When a servo's output is driven or knocked past its travel, this piece has to stop it against the case, at 3.2 N m and with some shock. It stands 6 mm from the axis on a steel wheel 4 mm thick, whose top face is z = 0, whose tooth roots lie at 7.67 mm radius, and whose hub with its fillet fills the inner 3.7 mm. Above it the aluminium 6061-T6 case has a curved track, 4.8 mm wide on the same 6 mm radius, from z 0.3 to 2.4, with round ends; everything within 6.7 mm of the axis is cut away there, so only the outer part of each end can take the blow. Quantity: 5,000 a year.

The blow is 3.2 / 0.006 = 530 N, and the case offers metal only beyond 6.7 mm radius. A plain 2.5 mm pin would reach 7.25 mm and catch 0.55 mm of it.

So the pin has a 4.5 mm head, which reaches 8.25 mm and catches 1.55 mm. Over 1.8 mm of height that is a mean of about 190 MPa on the aluminium, below its yield of about 276 MPa. The head can't be much larger: it passes the hub's fillet by 0.05 mm. It is 2.1 mm high and stays 0.3 mm under the track's roof.

The shank is 2.5 mm, which leaves about 0.4 mm under the wheel's teeth. It is 3.6 mm long, pressed in, and knurled on its lower half. The force acts 1.2 mm above the wheel and bends the shank to 420 MPa, or somewhat more, as the track's round end also pushes the head inward.

Toughened 42CrMo4 bar bears that. It is turned in one holding and left unhardened, so that a blow doesn't crack it.

CAD program (CadQuery, mm):

```python
"""Stop pin. The head stands on z = 0, the wheel's top face, and reaches out past the 6.7 mm radius within which the case is cut away. The shank's lower half is knurled, which isn't drawn."""

import cadquery as cq

LEAD_IN = 0.3
PRESS = 0.02
STOP_PIN_D = 2.5
STOP_PIN_L = 3.6
STOP_HEAD_D = 4.5
STOP_HEAD_H = 2.1

head = cq.Workplane("XY").circle(STOP_HEAD_D / 2).extrude(STOP_HEAD_H)
shank = (
    cq.Workplane("XY")
    .circle((STOP_PIN_D + PRESS) / 2)
    .extrude(-STOP_PIN_L)
    .faces("<Z")
    .edges()
    .chamfer(LEAD_IN)
)

result = head.union(shank)
```
